This piece joins a live contact holder, at 600 V and tested at 2,200 V AC, to the earthed steel armature of a contactor. From the armature's pivot line, with the armature upright, its front face is 3 mm forward, reaches 55 mm up and has M4 threads 24 mm up, 18.5 mm either side of centre; behind it is a steel pole face, 30 mm in diameter, centred 42 mm up. The holder's plates, 43 × 12 mm, need a seat centred 19 mm forward and 62.5 mm up, its top leaning 25° forward, with a head that fits a U-shaped clamp 18.6 mm wide and 19.2 deep inside; the contact also needs a stop 25 mm forward, about 77 mm up, and pulls forward with 17 N at 98 mm; 2,000 a year.

It has to insulate, stay stiff when warm and combine several odd faces, so it is compression moulded in bakelite. The mould parts 6 mm in front of the pivot line, with 1° of draft both ways.

The head is 18 mm wide, to fit the clamp, and cored out to even its walls. Its front is the contact's stop. Two ribs, 4.5 mm thick, tie it down to a back that bears on the armature from 11 mm up.

The contact's 17 N tips the carrier about that lower edge: 17 × 87 / 13 = 114 N, or 57 N for each M4 screw. Each has 7 mm of bakelite under its head. The heads sit in wells 7 mm deep, which keeps earthed metal below the rim and away from the live plates.

A lip runs back over the armature's top, 1 mm above the pole face, to lengthen the air path.

The model, in CadQuery:

```python
"""Contact carrier."""

import math
import cadquery as cq

DRAFT, DEEP_DRAFT = 1, 0.6
CLEAR = {3: 3.4, 4: 4.5, 5: 5.5, 6: 6.6, 8: 8.5}
BACK = (0, 1, 0)
FRONT = (0, -1, 0)
SIDES = (-1, 1)
MAGNET_Z = 104
POLE_D = 30
PIVOT = (-76, 62)
ARM_T = 5
ARM_TOP = 55
GROOVE = 2
ARM_FRONT = GROOVE - ARM_T
CARRIER_W, CARRIER_BACK, CARRIER_Z, CARRIER_LIP, CARRIER_TOP, LIP_L = 32, -6, 11, 61, 77.5, 12.5
WALL_X, WALL_T, WALL_FRONT, WALL_Z = 13, 4.5, -20.5, 3.5
BOSS_X, BOSS_Z, BOSS_R, BOSS_FRONT, BOSS_SEAT = 18.5, 24, 7, -17, -10
HEAD_AT, HEAD_TILT, HEAD_W, HEAD_L = (-19, 62.5), 25, 18, 19.5
HOLDER_H = 12
CLAMP_T = 2
CLAMP_H = 9
BLADE_Y = -25


def sin(angle):
    return math.sin(math.radians(angle))


def cos(angle):
    return math.cos(math.radians(angle))


def tan(angle):
    return math.tan(math.radians(angle))


def turned(point, angle, origin=(0, 0)):
    """A side-view point of a frame that stands at origin, tilted by angle."""
    u, v = point
    return (origin[0] + u * cos(angle) - v * sin(angle), origin[1] + u * sin(angle) + v * cos(angle))


def head(y, z):
    return turned((y, z), HEAD_TILT, HEAD_AT)


def upright(y):
    """A front-view workplane at y; it extrudes towards the front."""
    return cq.Workplane("XZ", origin=(0, y, 0))


def block(y, width, z0, z1, amount):
    """A centred block with mould draft."""
    return upright(y).center(0, (z0 + z1) / 2).rect(width, z1 - z0).extrude(amount, taper=DRAFT)


def bosses(y, inner, r, amount):
    """A pair of round-ended blocks with mould draft, flat at x = inner."""
    return (
        upright(y)
        .moveTo(inner, BOSS_Z - r)
        .lineTo(BOSS_X, BOSS_Z - r)
        .threePointArc((BOSS_X + r, BOSS_Z), (BOSS_X, BOSS_Z + r))
        .lineTo(inner, BOSS_Z + r)
        .close()
        .extrude(amount, taper=DRAFT)
        .mirror("YZ", union=True)
    )


CARRIER_CHIN = [(CARRIER_BACK, CARRIER_Z), (WALL_FRONT + 2.5, WALL_Z)]

nose = head(0, (HEAD_AT[0] - BLADE_Y) / sin(HEAD_TILT))
notch, lip = CLAMP_H / 2 + 0.2, MAGNET_Z - PIVOT[1] + POLE_D / 2 + 1

# head
head_side = (
    cq.Workplane("YZ")
    .polyline([
        head(0, -9),
        nose,
        (BLADE_Y, CARRIER_TOP),
        head(HEAD_L + CLAMP_T, 8),
        head(HEAD_L + CLAMP_T, notch),
        head(HEAD_L, notch),
        head(HEAD_L, -13),
        (CARRIER_BACK + 2, lip + 1),
        (CARRIER_BACK + 2, ARM_TOP - 5),
    ])
    .close()
    .extrude(HEAD_W, both=True)
)
left_edge, right_edge = [
    cq.selectors.NearestToPointSelector((s * HEAD_W / 2, *head(HEAD_L, (notch - 13) / 2))) for s in SIDES
]
part = (
    block(CARRIER_BACK, HEAD_W, ARM_TOP, CARRIER_TOP, 20)
    .union(block(CARRIER_BACK, HEAD_W, ARM_TOP, CARRIER_TOP, -20))
    .intersect(head_side)
    .edges(left_edge + right_edge)
    .chamfer(0.6)  # clears the clamp's bends
)

# walls
wall_side = (
    cq.Workplane("YZ")
    .polyline([
        *CARRIER_CHIN,
        (WALL_FRONT, WALL_Z + 0.1),
        head(-6, -HOLDER_H / 2 - 0.2),
        head(HEAD_L, -HOLDER_H / 2 - 0.2),
        (0, CARRIER_Z),
    ])
    .close()
    .extrude(WALL_X, both=True)
)
walls = (
    upright(CARRIER_BACK)
    .pushPoints([(s * (WALL_X - WALL_T / 2), CARRIER_LIP / 2) for s in SIDES])
    .rect(WALL_T, CARRIER_LIP)
    .extrude(CARRIER_BACK - WALL_FRONT, taper=DRAFT)
    .intersect(wall_side)
)
part = part.union(walls)

# back, and the lip over the armature's top
back_t = CARRIER_BACK - ARM_FRONT
ears = (
    upright(CARRIER_BACK)
    .center(0, BOSS_Z)
    .slot2D(2 * BOSS_X + 2 * BOSS_R, 2 * BOSS_R)
    .extrude(back_t, taper=DRAFT)
)
part = (
    part.union(block(CARRIER_BACK, CARRIER_W, CARRIER_Z, CARRIER_LIP, back_t).union(ears))
    .union(block(CARRIER_BACK, CARRIER_W, lip, CARRIER_LIP, -LIP_L))
)

# screw bosses and their wells
part = (
    part.union(bosses(CARRIER_BACK, WALL_X - 1, BOSS_R, CARRIER_BACK - BOSS_FRONT))
    .cut(bosses(BOSS_FRONT, WALL_X, BOSS_R - 2.2, BOSS_FRONT - BOSS_SEAT))
)

# the head is cored
core = (
    upright(BLADE_Y)
    .placeSketch(
        cq.Sketch()
        .push([(0, (CARRIER_LIP + 1 + CARRIER_TOP - 6) / 2)])
        .rect(10, CARRIER_TOP - 6 - CARRIER_LIP - 1)
        .reset()
        .vertices()
        .fillet(2)
    )
    .extrude(BLADE_Y - CARRIER_BACK + 1, taper=DRAFT)
)
part = part.cut(core)

# moulded holes, which widen from the parting plane both ways
for s in SIDES:
    for way in (FRONT, BACK):
        hole = cq.Solid.makeCone(
            CLEAR[4] / 2,
            CLEAR[4] / 2 + 5 * tan(DEEP_DRAFT),
            5,
            cq.Vector(s * BOSS_X, CARRIER_BACK, BOSS_Z),
            cq.Vector(*way),
        )
        part = part.cut(cq.Workplane(obj=hole))

result = part
```
